Each leg of a drone is a pair of thin metal plates, 2.5 mm thick, standing 26 mm apart. Between hip and foot they need tying together at three places, or they could buckle separately.

Design the tie. At each place both plates have a 3.4 mm hole on a common axis, and M3 button screws, 10 mm long, come in from the outside. A hard landing puts about 320 N on one leg. The plates carry that; the tie only holds them in line, with some 10 N either way. It sits in the open, in wet grass and grit. There are 12 on an aircraft, so 144 a year.

The tie has to push and pull, and it sets the gap, so I use a round spacer with a thread in each end. It is turned from 7 mm 6061 bar and faced to 26 mm; only that length matters.

Seven millimetres leaves 2 mm of wall round an M3 thread and a ring that bears on the plate well outside the 3.4 mm hole. The 10 N it carries is no load for it.

The screws reach 7.5 mm past the plate. I thread 9 mm deep and drill 10.5, so they tighten on the plate and never on the bottom of the hole. That leaves 5 mm of solid metal in the middle, so grit that enters one end stays there. A 0.3 mm bevel on the rims takes off the burr that would otherwise hold the plate off its seat.

The model, in CadQuery:

```python
"""Leg spacer."""

import cadquery as cq

PITCH = {3: 0.5, 4: 0.7, 5: 0.8, 10: 1}
LEG_GAP = 26
SPACER_D = 7
SPACER_EDGE = 0.3


def tapped(part, face, size, depth):
    """A tapped hole; a blind one is drilled three pitches deeper than its thread."""
    pitch = PITCH[size]
    return (
        part.faces(face)
        .workplane(origin=(0, 0, 0))
        .cboreHole(size - pitch, size, depth, depth + 3 * pitch)
    )


d = SPACER_D
length = LEG_GAP
size = 3

part = cq.Workplane("XY").circle(d / 2).extrude(length).edges("%CIRCLE").chamfer(SPACER_EDGE)
for face in ("<Z", ">Z"):
    part = tapped(part, face, size, 9)

result = part
```
